A gripper finger is bolted to its jaw by two M6 screws, 20 mm apart. Around each screw, a sleeve fixes the finger's position, so that fingers can be changed without setting up again.

Requirements:
- Fits by hand into 10 H7 seats in both jaw and finger.
- Jaw seat 5 mm deep; the sleeve stands 3 mm above the jaw face.
- The M6 screw passes through freely.
- The bolted finger traps the sleeve; nothing else needs to hold it.
- A 55 Nm twist on the finger puts 2.75 kN sideways on each sleeve if the joint slips.
- Dry indoor use, many finger changes.
- 3,200 a year.

Repeated changes and a tight seat call for a hard, exact outside, so the sleeve is turned from 100Cr6, hardened and then ground.

It is 9.99 mm across, a slip fit in the 10 H7 seats. The length is 5 + 3 = 8 mm. A 6.6 mm bore clears the M6 screw and leaves a wall of 1.7 mm.

Both ends have the same 0.7 mm outer chamfer, so the sleeve starts easily in either seat and cannot go in the wrong way round. The chamfer leaves 2.3 mm of full diameter in the finger. If the joint slips, 2,750 / (9.99 x 2.3) = 120 MPa bears there, which is low for this steel.

The part in build123d (millimetres):

```python
"""Jaw sleeve, standing on the floor of its seat at Z = 0; the jaw face is at Z = 5."""

from math import radians, tan
from typing import NamedTuple
from build123d import *

class Drilled(NamedTuple):
    """A hole: its full diameter to depth, the angle of its point, and the chamfer at its mouth."""
    d: float
    depth: float
    point: float = 140
    mouth: float = 0.3


class Tapped(NamedTuple):
    """A thread in a core hole."""
    d: float
    pitch: float
    depth: float
    core: Drilled
    mouth: float = 0.2


UP = (0, 0, 1)
DOWN = (0, 0, -1)
ON_FLOOR = (Align.CENTER, Align.CENTER, Align.MIN)
SLEEVE_SEAT = Drilled(10, 4, 180)  # another seat on the gripper; only its diameter is used here
FINGER_SEAT = Drilled(10, 5, 180, 0.25)
SLEEVE_D, SLEEVE_BORE, SLEEVE_PROUD = SLEEVE_SEAT.d - 0.01, 6.6, 3  # 10 g6, a slip fit in the H7 seats of jaw and finger
JAW_SLEEVE_EDGE = 0.7


def turned(*points):
    """A solid about Z from its half section, as (radius, z)."""
    with BuildPart(mode=Mode.PRIVATE) as solid:
        with BuildSketch(Plane.XZ):
            Polygon(*points, align=None)
        revolve(axis=Axis.Z)
    return solid.part


def seated(place, facing, sink=0.0):
    """The place of a part whose Z axis looks out of a face, sunk into it."""
    return Plane(place, z_dir=facing).location * Pos(Z=-sink)


def hole(size, facing, *places):
    """Sinks a Drilled or Tapped hole into a face at each place."""
    core = size.core if isinstance(size, Tapped) else size
    r, c = size.d / 2, size.mouth
    mouth = [(0, 0), (r + c, 0), (r, -c)] if c else [(0, 0), (r, 0)]
    step = [(r, -size.depth), (core.d / 2, -size.depth)] if core is not size else []
    tip = core.depth + core.d / 2 * tan(radians(90 - core.point / 2))
    tool = turned(*mouth, *step, (core.d / 2, -core.depth), (0, -tip))
    with Locations(*[seated(place, facing) for place in places]):
        add(tool, mode=Mode.SUBTRACT)


seat = FINGER_SEAT
edge = JAW_SLEEVE_EDGE

length = seat.depth + SLEEVE_PROUD
with BuildPart() as ring:
    Cylinder(SLEEVE_D / 2, length, align=ON_FLOOR)
    chamfer(ring.edges().filter_by(GeomType.CIRCLE), edge)
    hole(Drilled(SLEEVE_BORE, length), UP, (0, 0, length))
    hole(Drilled(SLEEVE_BORE, length), DOWN, (0, 0, 0))

result = ring.part
```
